Live heat sinks, a capacitor and a transformer stand as little as 1.1 mm below the earthed steel cover of a power supply, where 2.5 mm would be needed in air. Seen from above, in mm from the case's front left corner (x right, y back), the mains parts to be covered lie between x 9 and 65 and end at y 156; a screw tab under the cover reaches in from the left to x 7.4, the cover's right bend begins at x 66.4, and the shelf of a moving latch works ahead of y 33, or of y 33.8 when pressed. The latch's spring leaf runs on behind the shelf along the right wall, but at least 3.1 mm below the cover. A shallow pan for the label lowers the cover's underside by 0.3 mm between x 8.7 and 59.3 and between y 54.7 and 179.3. The air there can reach 60 °C, and the product sells 200,000 a year.

With 1.1 mm to spare, the insulation has to be thin and must not hang down. It is flame-retardant polycarbonate film, 0.25 mm, glued all over to the cover's underside. It reaches 20.7 mm ahead of the label's pan and 6.7 mm to the right of it, and must be pressed on there too, so that it follows the 0.3 mm step and doesn't hang. The model shows it flat.

A plain rectangle of 57.6 x 126 mm is enough, cut in one stroke on a steel-rule die. Its edges come from what surrounds it: 1 mm clear of the screw tab, 0.4 mm short of the cover's bend, 1 mm behind the latch's shelf at rest, and 4 mm past the transformer. That last overlap lengthens the path round the film's edge. The pressed shelf comes within 0.2 mm of the film as seen from above, but its top is 0.6 mm below the cover, so it would pass under the film even if that were glued a little too far forward.

The corners have a 2 mm radius, so they don't lift or catch when the cover goes on.

The model, in FreeCAD:

```python
"""Top liner. Over the mains side."""

import FreeCAD as App
import Part
from FreeCAD import Vector

W = 68
T, R = 0.8, 0.8  # sheet, inside bend radius
B = T + R  # a bend ends this far from the outside faces
TOP_SCREW = (4.4, 70)
FILM = 0.25
SHELF_END = 33
MAIN_AT = (47.5, 143)
MAIN_SIZE = (32, 26, 31)

x0, x1 = TOP_SCREW[0] + 4, W - B - 0.4
y0, y1 = SHELF_END + 1, MAIN_AT[1] + MAIN_SIZE[1] / 2 + 4

liner = Part.makeBox(x1 - x0, y1 - y0, FILM, Vector(x0, y0, 0))
upright = [e for e in liner.Edges if e.BoundBox.ZLength > FILM / 2]
liner = liner.makeFillet(2, upright)

result = liner
Part.show(result)
```
